- The robot's forearm bars hang on steel balls; this piece is the bearing between bar and ball.
- Ball: stainless, 11.96 mm. Its centre lies 0.5 mm inside the bar's inner face.
- Bar: aluminium, 8 mm thick here. From the inner face it has a 14 mm bore, 6 mm deep, then a 10 mm bore through to the outer face.
- The bar must go on and off its ball sideways, by hand. Other pieces press it on with 55 N.
- Load: up to 140 N along the bar, reversing at each pick. The bar tilts up to 30°.
- No play when new, no greasing by the customer, dust and damp about.
- 1,800 a year for new robots, 12 in each, and spares on top, as it is a wear part.

Acetal runs on steel without grease and turns cleanly from rod, with seat, outside and nose in one chucking.

The seat is half a sphere, so the bar slips on from the side. Its mouth flares by 0.3 mm over the last half millimetre, as a lead-in. The load of 140 N along the bar spreads over about 55 mm² of seat, or 2.5 MPa.

The outside is 14.08 mm, a press fit of 0.08 mm in the bore. Pressing closes the seat by about as much, so it is turned to 12.04 mm and ends up at the ball's 11.96 mm. It is turned wider but not deeper: its centre is shifted by 0.04 mm, so the bottom still touches the ball.

A shoulder 6 mm from the inner face rests on the step in the bar and takes the 55 N. A 9.9 mm nose fills the smaller bore up to the bar's outer face, with a 6 mm hole through it.

The part in build123d (millimetres):

```python
"""Ball cup. The ball's centre is the origin; the bar's inner face is z = -0.5, and z points to its outer face."""

import math
from build123d import *

LEAD = 0.5  # lead-in of bores and spigots
BREAK = 0.3  # lead-in of small holes
PLASTIC_GRIP = 0.08  # goes on a polymer piece that is pressed in; its bore closes by as much, and is turned so much larger
BALL_D = 12
BALL_PLAY = 0.04
BAR_T = 8
BAR_INNER = -0.5
CUP_D, CUP_SEAT, CUP_NOSE_D, CUP_HOLE_D = 14, 6, 10, 6


def cup_section():
    """The seat is turned wider, not deeper: pressed into the bar, it closes to the ball's size and leaves no play."""
    outside, nose, hole, ball, centre = (CUP_D + PLASTIC_GRIP) / 2, CUP_NOSE_D / 2 - 0.05, CUP_HOLE_D / 2, (BALL_D - BALL_PLAY + PLASTIC_GRIP) / 2, -PLASTIC_GRIP / 2
    seat, back, throat = BAR_INNER + CUP_SEAT, BAR_INNER + BAR_T, centre + math.sqrt(ball**2 - hole**2)
    with BuildSketch(Plane.XZ) as section:
        with BuildLine():
            Polyline((ball, centre), (ball + BREAK, BAR_INNER), (outside, BAR_INNER), (outside, seat - LEAD), (outside - LEAD, seat), (nose, seat), (nose, back), (hole, back), (hole, throat))
            RadiusArc((hole, throat), (ball, centre), ball)
        make_face()
    return section.sketch


with BuildPart() as cup:
    revolve(cup_section())

result = cup.part
```
